Requirements for the member under each end of a 500 L sprayer tank (two a machine, 200 a year). Sideways sizes run from the machine's middle.

- The tank's floor rests on top. The member stands on two posts, 40 mm square, centred at 385 mm, their tops 40 mm below that floor.
- Side tubes, 40 mm wide, run along the tank and meet the member's ends at 635 mm. They bring it load from bearers further in.
- Tank straps are drawn down by M8 studs at 609 mm, 4 mm from the posts' centre plane toward the tank.
- At the rear, side sills are bolted to the outer face by M8 bolts at 620 mm, 20 mm below the tank's floor.
- At rest: 0.9 kN from each side tube, and 0.9 kN spread along the top. Shocks treble this.
- Spray liquid drips on it.

The ends overhang the posts, and that sets the stress. At a post's outer edge the side tube's load has a lever of 250 mm: 3 × 0.9 × 0.25 = 0.68 kN m, and the spread load adds 0.06. Tube 40 × 40 × 3, with 4.66 cm³, sees about 157 MPa, below the 235 of S235.

The tube is sawn to 1,270 mm. Plain 9 mm holes go through top and bottom for the strap studs, so their nuts can be turned from below. An 11 mm hole near each end of the outer face takes a rivet nut, as the far side of that wall cannot be reached.

The holes for studs and rivet nuts lie beyond 600 mm, where the bending has almost died away. The hole pattern is the same at both ends of the tube, so one part, turned round, serves the front and the rear of the tank.

An 8 mm hole in the underside at 580 mm on each side drains the tube. Spray liquid runs in round the studs, their nuts cover the holes below, and the side tubes shut the ends, so without these drains it would stand in the tube and rust it from inside. They lie clear of the nuts, where the bending is under a third of its peak. The tube must be welded in with its drains down, as its other holes fit upside down too.

The part in FreeCAD (millimetres):

```python
"""End bearer. Drilled through for the strap's studs, in its outer side for the sills' rivet nuts, and in its underside to drain.
It lies along z, with one end at z = 0 and the machine's middle at z = 635; y is up, and its outer side is toward +x."""

import FreeCAD as App
import Part
from FreeCAD import Vector

SILL_BOLT = (620, 725)
DECK_Z = 745
TANK_Y = (1120, 1920)
TANK_HALF = 655
TANK_STEP = 52
STRAP_T = 2
STRAP_Y = (TANK_Y[0] - 20, TANK_Y[1] + 20)
STUD_X = TANK_HALF - TANK_STEP + STRAP_T + 4
STUD_OFFSET = 6
TUBE, TUBE_WALL = 40, 3
POST_Y = (1090, 1950)
BEARER_HALF = 635
RIVET_NUT_D = 11
DRAIN_D, DRAIN_X = 8, 580  # clear of the nuts on the strap's studs
SIDES = (1, -1)
CLEAR = {3: 3.4, 4: 4.5, 5: 5.5, 6: 6.6, 8: 9, 10: 11, 12: 13.5, 16: 17.5, 20: 22}


def rounded_bar(w, h, r, length):
    """A bar along z, centred on it, with its long edges rounded."""
    bar = Part.makeBox(w, h, length, Vector(-w / 2, -h / 2, 0))
    return bar.makeFillet(r, [e for e in bar.Edges if abs(e.CenterOfMass.z - length / 2) < 1e-6])


def tube(w, h, wall, length):
    outer = rounded_bar(w, h, 2 * wall, length)
    inner = rounded_bar(w - 2 * wall, h - 2 * wall, wall, length)
    return outer.cut(inner)


def square_tube(length):
    return tube(TUBE, TUBE, TUBE_WALL, length)


stud_x = POST_Y[0] - STRAP_Y[0] + STUD_OFFSET
sill_y = SILL_BOLT[1] - DECK_Z + TUBE / 2

holes = []
for side in SIDES:
    # strap's stud, through both walls
    holes.append(Part.makeCylinder(CLEAR[8] / 2, TUBE + 2 * TUBE_WALL,
                                   Vector(stud_x, -TUBE / 2 - TUBE_WALL, BEARER_HALF + side * STUD_X), Vector(0, 1, 0)))
    # drain, through the underside
    holes.append(Part.makeCylinder(DRAIN_D / 2, 3 * TUBE_WALL,
                                   Vector(0, -TUBE / 2 - TUBE_WALL, BEARER_HALF + side * DRAIN_X), Vector(0, 1, 0)))
    # sill's rivet nut, through the outer side
    holes.append(Part.makeCylinder(RIVET_NUT_D / 2, 3 * TUBE_WALL,
                                   Vector(TUBE / 2 + TUBE_WALL, sill_y, BEARER_HALF + side * SILL_BOLT[0]), Vector(-1, 0, 0)))

result = square_tube(2 * BEARER_HALF).cut(holes)
Part.show(result)
```
